A flush cover on an oven's side is latched at its top only. Two small hooks on its back hold the lower edge in, and this part is one of them.

The datum is the upper edge of a cabinet flange, in the plane of the cover's back.

- The flange is 2 thick and lies directly behind that plane.
- The cover reaches 9 below the flange's edge, and the hook must not show beneath it.
- To fit the cover, a user tilts it slightly and lowers it by 9. The hook has to find its way behind the flange without force.
- Above the flange the cover's back is free and flat.
- Someone may pull at the cover's lower edge with 100 N, shared by both hooks.

The yearly number is 1,200.

The hook must start on the cover's back and end behind a 2 mm flange. A strip with two shallow bends makes that step: 1.5 mm DC01, 40 wide, laser cut and folded.

Its upper leg lies flat on the cover from 12 to 33 mm above the flange's edge, which gives a weld 21 mm of length. Then it slopes inward by 2.6 mm, so the lower leg passes the flange with 0.6 mm of play. More play would let the cover's edge stand out by as much.

The lower leg reaches 7 mm below the flange's edge. Lifting the cover by 9 frees it, and the tip stays hidden 2 mm above the cover's own edge.

Each hook takes 50 N. If all of it acts at the tip, 19 mm from the flat leg, the strip bears 50 × 19 / (40 × 1.5² / 6) = 63 MPa. Mild sheet yields at 140 or more.

The model, in build123d:

```python
"""Cover tongue. Its origin lies on the flange's upper edge, in the plane of the cover's back; y points up and z outward."""

import math
from build123d import *

SHEET, PLATE = 1.5, 2  # this strip; the cabinet's flange
TONGUE_W = 40


def folded(points, t, plane, r=None):
    """The section of a sheet of thickness t whose middle runs through points, bent to the inside radius r."""
    line = [Vector(*p) for p in points]
    ways = [(b - a).normalized() for a, b in zip(line, line[1:])]
    normals = [Vector(-w.Y, w.X) for w in ways]
    shifts = [(a + b) / (1 + a.dot(b)) * t / 2 for a, b in zip(normals[:1] + normals, normals + normals[-1:])]
    with BuildSketch(plane) as sketch:
        Polygon(*[p - s for p, s in zip(line, shifts)], *[p + s for p, s in zip(line, shifts)][::-1], align=None)
        for k in range(1, len(line) - 1):
            inward = shifts[k] * math.copysign(1, ways[k - 1].cross(ways[k]).Z)
            for corner, radius in ((line[k] + inward, r or t), (line[k] - inward, (r or t) + t)):
                fillet(sketch.vertices().sort_by_distance(corner)[0], radius)
    return sketch.sketch


m, step = SHEET / 2, PLATE + 0.6
with BuildPart() as tongue:
    extrude(folded([(33, -m), (12, -m), (2, -m - step), (-7, -m - step)], SHEET, Plane.YZ), TONGUE_W / 2, both=True)

result = tongue.part
```
